- Carries the left end of the shaft that raises a crawler's camera.
- The shaft's journal is 14 mm, hardened and ground.
- Datum: the outer face of the anodised aluminium housing. The seat is an 18 mm bore, 12.2 mm deep from that face.
- An O-ring on the shaft lies behind the seat, its middle 13.8 mm deep. It must not creep outward.
- A lever on the shaft turns 1.1 mm outside the face, and may lean against the bearing.
- Motion: 82 degrees in 15 s, a few dozen times a day.
- Load: 800 N at the drive's limit, 1.5 kN in a rare wrong hoist.
- Sewage reaches it from outside.
- 100 a year.

The motion is slow and the load moderate, in a place that sewage reaches. A plain bronze bush suits that better than a rolling bearing, which would rust and need a seal of its own. Phosphor bronze runs well on a hardened journal with a little grease. Wet with sewage, though, bronze makes aluminium corrode. The housing's anodising holds that back, but pressing can scratch it, and sewage also creeps along the shaft to the seat's inner end. So the bush goes in with a thin coat of sealant round its body and under its flange, and none in its bore or on the O-ring.

The body is 12 mm long with a 2 mm wall. At 1.5 kN its pressure is 1,500 / (14 x 12) = 9 MPa. Its inner end closes the O-ring's room, so the bush also keeps the ring in place.

A flange, 22 mm across and 1 mm thick, lies on the housing and keeps the lever off the aluminium, with 0.1 mm of play.

The outside is 0.03 mm over the seat, for a press fit. The bore is made 14.07 mm, because pressing closes it by about 0.02 mm; the aluminium round it gives way by the rest. About 0.05 mm of running play remains, which suits so slow a shaft. Bore and outside are cut in one chucking, so they are concentric.

The part in OpenSCAD (millimetres):

```openscad
// Lift shaft bush.

$fn = 96;

RUN = 0.04;
TIGHT = 0.03;
LIFT_JOURNAL = 14;  // diameter of the shaft's left end, which this bush carries
LIFT_BUSH_WALL = 2;
LIFT_BUSH_L = 12;

bore = LIFT_JOURNAL;
d = bore + 2 * LIFT_BUSH_WALL;
length = LIFT_BUSH_L + 1;
flange = 1;
edge = 0.3;

// A bush with a flange below z = 0, chamfered at both ends
module bush(r_bore, r_body, r_flange) {
    top = length - flange;
    rotate_extrude()
        polygon([
            [r_bore, -flange],
            [r_flange - edge, -flange],
            [r_flange, -flange + edge],
            [r_flange, 0],
            [r_body, 0],
            [r_body, top - edge],
            [r_body - edge, top],
            [r_bore, top]
        ]);
}

bush((bore + RUN + TIGHT) / 2, (d + TIGHT) / 2, (d + 4) / 2);
```
